The sprocket shaft of a model tank leaves its gearbox through a 1.5 mm steel plate, and this part is its bearing there. The shaft is 7.92 mm in diameter and turns at up to 308 rpm, both ways.

The plate has a reamed 10 mm hole. On the gear side the shaft carries a 10 mm collar, whose face is 1.65 mm from the plate when the shaft is centred in its end float. We want 0.15 mm of that float here.

A knock on the sprocket puts 346 N across the bearing, and the tank's weight can push the collar outward with 50 N. It is oiled at assembly and used dry. Make 40,000 a year.

A bare 1.5 mm plate would be a poor bearing for 346 N, so the bush is 3.6 mm long. Its bore, less a 0.3 mm chamfer, sees 346 / (8 × 3.3) = 13 MPa, modest for brass on steel.

Its flange is on the gear side, 11.5 mm across and 1.5 mm thick. That leaves the 0.15 mm of float to the collar. Outward thrust presses the flange against the plate, so the press fit never has to hold it.

The seat is 10.04 mm, for 0.04 mm of grip, and 2.1 mm long, so it fills the hole and stands 0.6 mm out. A 0.3 mm chamfer leads it in. Pressing may close the 8 mm bore by up to 0.03 mm, which still leaves 0.05 mm for the shaft. Turning it in one chucking keeps bore, seat and flange true to each other.

The part in CadQuery (millimetres):

```python
"""Outer bush."""

import cadquery as cq

GRIP = 0.04  # interference of a bush in its plate, added to the bush
LEAD = 0.3  # lead-in chamfer
EDGE = 0.15  # broken edge
OUTER_BUSH = (8, 10, 2.1, 11.5, 1.5)


def bush(bore, seat_d, seat_l, flange_d, flange_t):
    """A flanged bush; the flange bears on the plate at z = 0 and the seat points to -z."""
    seat = cq.Workplane("XY").circle((seat_d + GRIP) / 2).extrude(-seat_l)
    return (
        cq.Workplane("XY")
        .circle(flange_d / 2)
        .extrude(flange_t)
        .union(seat)
        .faces("<Z")
        .edges()
        .chamfer(LEAD)
        .faces(">Z")
        .edges()
        .chamfer(EDGE)
        .faces(">Z")
        .workplane(origin=(0, 0, flange_t))
        .cskHole(bore, bore + 2 * LEAD, 90)
    )


result = bush(*OUTER_BUSH)
```
